- Keeps falling chips off the screw and guides of a linear stage, while the carriage passes both under and over it.
- Heights are from the tops of the two end plates, on which it rests; lengths are from mid-stage.
- End plates: 125 wide, 10 thick, outer faces at ±208, M4 threads at ±203 and 45 either side of centre.
- Motor plate: 85 wide, against the outer face at -208, its top 6.5 above the datum.
- Carriage: lower part 5 below the datum. Upper part 8 above it within 35 of centre, and 5 above it beyond 38. Its side wings stand 64 from centre.
- Someone may lean on it with 250 N at mid-length; it mustn't touch the carriage below.
- It has to slide out lengthways with the carriage and payload in place.
- 1,000 a year, dry indoor air.

Stiffness decides this part. A flat 2 mm strip over a 396 span would sag tens of millimetres under 250 N, and only 5 are free.

Most of the free height is near the centre, so the middle becomes a hollow spine, 54 wide and 7.4 deep. The section reaches about 1,900 mm⁴, and the sag is 250 x 396³ / (48 x 69,000 x 1,900) = 2.5, with 3.2 to the carriage. A push near an edge is to be tested. Two cells, 24.5 x 3, take metal out near the neutral axis. Such a section calls for extrusion, in 6063-T6, sawn to 416.

The spine reaches 1.8 below the seat and the edge lips 1.5. Both are milled away for 10.2 at each end, so the cover lies flat on the plates. To remove it, lift it 1.8 and slide it out at the end away from the motor, as the motor plate blocks the other; the crown has 2.4 of room above. A floor of 0.8 stays under the cells where the spine is cut.

The model, in CadQuery:

```python
"""Cover. z = 0 is the face on the end plates."""

import cadquery as cq


def grid(xs, ys):
    return [(x, y) for x in xs for y in ys]


def both(size):
    """Two places, size apart, about the middle."""
    return (-size / 2, size / 2)


CLEARANCE = {3: 3.4, 4: 4.5, 5: 5.5, 6: 6.6}
DIE_R = 0.4  # corner radius of the extrusions
BODY_L, BODY_W = 416, 125
PLATE_T = 10
COVER_T = 2
LIP_W, LIP_H = 2, 1.5
SPINE_W, SPINE_SKIN, CROWN_H, CROWN_RUN = 54, 1.8, 3.6, 5
CELL_W, CELL_WEB, CELL_R = 24.5, 2, 1
CELL_FLOOR = 0.8  # stays under the cells where the spine is cut back
CELL_T = COVER_T + CROWN_H - SPINE_SKIN - CELL_FLOOR
LIP_CUT = PLATE_T + 0.2  # lips and spine stop short of the end plates; lifted by their depth, the cover slides out under the table
COVER_SCREW_SPAN = 90
COVER_SCREWS = grid(both(BODY_L - PLATE_T), both(COVER_SCREW_SPAN))


def mirrored(half):
    """A closed outline, counter-clockwise, from its right half."""
    return half + [(-x, y) for x, y in reversed(half)]


def cover_profile():
    side, spine = BODY_W / 2, SPINE_W / 2
    half = [(spine, -SPINE_SKIN), (spine + CROWN_RUN, 0), (side - LIP_W, 0), (side - LIP_W, -LIP_H), (side, -LIP_H), (side, COVER_T),
            (spine + CROWN_RUN, COVER_T), (spine, COVER_T + CROWN_H)]
    body = (
        cq.Workplane("YZ")
        .polyline(mirrored(half))
        .close()
        .extrude(BODY_L / 2, both=True)
        .edges("|X")
        .filter(lambda e: abs(e.Center().z) > DIE_R)
        .fillet(DIE_R)
    )
    cells = (
        cq.Workplane("YZ")
        .pushPoints(grid(both(CELL_W + CELL_WEB), [CELL_FLOOR + CELL_T / 2]))
        .box(CELL_W, CELL_T, BODY_L)
        .edges("|X")
        .fillet(CELL_R)
    )
    return body.cut(cells)


end_cuts = (
    cq.Workplane("XY", origin=(0, 0, -SPINE_SKIN))
    .pushPoints(grid(both(BODY_L - LIP_CUT), [0]))
    .box(LIP_CUT, BODY_W, SPINE_SKIN, centered=(True, True, False))
)

result = (
    cover_profile()
    .cut(end_cuts)
    .copyWorkplane(cq.Workplane("XY", origin=(0, 0, COVER_T)))
    .pushPoints(COVER_SCREWS)
    .hole(CLEARANCE[4], COVER_T)
)
```
